A robotic mower charges through two brass blades on its right flank. Design the piece that holds them there.

Datum: the flat mounting face, midway between the blades; x forward, y up, z outward.
- The blades lie flat at y = 0, centred at x = -39 and +39. Each is 1.5 mm thick and 26 mm wide, and ends at z = 28.5. From z = 0 to 17.5 it is widened to 29 mm, and a 7 mm tab runs inward through the face to its lead.
- The charging station needs the outer 8 mm of each blade free.
- Two 2.9 mm thread-forming screws come from behind the face, at x = -9 and +9.
- The face reaches from x = -69 to +76 and up to y = 16.

If a blade catches in the station, the mower pushes with 60 N along x at its tip. Charging is at 21 V and 2.5 A, in rain and sun. 20,000 a year.

The blades' own shape suggests how to hold them. Each slips from behind into a hollow nose and out through a slot, until its wide part stops under the nose's roof. The mounting face then closes the back, so the blades need no screws or glue of their own.

The noses stand 19.5 mm high with walls of 2 mm, which puts the roof exactly on the 17.5 mm shoulder and leaves 9 mm of blade free. The slots are 0.2 mm larger than the blade each way.

A base 8.5 mm high and 135 mm long joins the two noses. A catch of 60 N at the tip tilts it with 1.7 N·m. The base reaches 65 mm or more either side of the middle, so the two screws share only about 25 N of pull, besides the 60 N sideways.

PA6-GF30 stays stiff beside warm contacts. The piece is an open shell, moulded with its parting at the back, and steel meets steel to form the slots.

The part in CadQuery (millimetres):

```python
"""Contact holder."""

import math
import cadquery as cq

FINE = 0.011  # 0.6 degrees, on ribs, bosses and bores
SMALL_PILOT = 2.3
SMALL_BOSS = 6.2
CONTACT_PITCH = 78
HOLDER_PLAN = [(-65, -14, 13), (0, -14, 20), (26, -23, 16), (70, -23, 14), (70, 14, 13), (-65, 14, 13)]
HOLDER_H = 8.5
NOSE_H = 19.5
CONTACT_W = 26
CONTACT_T = 1.5
HOLDER_SCREWS = (-9, 9)


def outline(corners, inset=0.0, z=0.0):
    """A polygon of counterclockwise corners (x, y, radius), moved inward by inset, as a wire at height z."""
    points = [cq.Vector(x, y, z) for x, y, _ in corners]
    turns = []
    for k, (p, c) in enumerate(zip(points, corners)):
        a, b = (p - points[k - 1]).normalized(), (points[(k + 1) % len(points)] - p).normalized()
        way = math.copysign(1, a.cross(b).z)
        p = p + cq.Vector(-a.y - b.y, a.x + b.x, 0) * (inset / (1 + a.dot(b)))
        r, half = c[2] - way * inset, a.getAngle(b) / 2
        turns.append((p - a * (r * math.tan(half)), p + (b - a).normalized() * (r / math.cos(half) - r), p + b * (r * math.tan(half))))
    edges = []
    for turn, after in zip(turns, turns[1:] + turns[:1]):
        edges.append(cq.Edge.makeThreePointArc(*turn))
        edges.append(cq.Edge.makeLine(turn[-1], after[0]))
    return cq.Wire.assembleEdges(edges)


def oblong(length, width, radius, at=(0, 0)):
    return [(at[0] + i * length / 2, at[1] + j * width / 2, radius) for i, j in ((-1, -1), (1, -1), (1, 1), (-1, 1))]


def drafted(corners, *levels):
    """A drafted body through the outline at each (height, inset)."""
    return cq.Workplane(obj=cq.Solid.makeLoft([outline(corners, inset, z) for z, inset in levels], True))


def turned(points):
    """Half a section (radius, z) of a round piece, revolved about z."""
    return cq.Workplane("XZ").polyline(points).close().revolve(360, (0, 0), (0, 1))


def peg(d, root, tip, slope=FINE):
    """A boss or core pin along z, d across at its tip."""
    return turned([(0, root), (d / 2 + slope * abs(tip - root), root), (d / 2, tip), (0, tip)])


def pilot(d, mouth, floor):
    """The cored hole for a thread-forming screw, with a lead-in."""
    way = math.copysign(1, floor - mouth)
    return turned([(0, mouth), (d / 2 + 0.5, mouth), (d / 2, mouth + way * 0.5), (d / 2 - 0.009 * abs(floor - mouth), floor), (0, floor)])


def holder_form(t):
    form = drafted(HOLDER_PLAN, (-t, t), (HOLDER_H - 2 - 0.4 * t, t + 0.3), (HOLDER_H - t, 2.3 + 0.4 * t))
    for side in (1, -1):
        at = (side * CONTACT_PITCH / 2, 0)
        form = form.union(drafted(oblong(46, 22, 10.5, at), (2, t), (HOLDER_H + 1.5 - t, t + 0.3)))
        form = form.union(drafted(oblong(36, 15, 7, at), (2, t - 0.5), (NOSE_H - 2 - 0.4 * t, t + 0.3), (NOSE_H - t, 1.8 + 0.5 * t)))
    return form


holder = holder_form(0).cut(holder_form(2))

contacts = (
    cq.Workplane("XY", origin=(0, 0, NOSE_H - 3))
    .rarray(CONTACT_PITCH, 1, 2, 1)
    .rect(CONTACT_W + 0.2, CONTACT_T + 0.2)
    .extrude(4)
)
holder = holder.cut(contacts)

for x in HOLDER_SCREWS:
    holder = holder.union(peg(SMALL_BOSS, HOLDER_H - 1, 0).translate((x, 0, 0)))
    holder = holder.cut(pilot(SMALL_PILOT, 0, HOLDER_H - 1.3).translate((x, 0, 0)))

result = holder
```
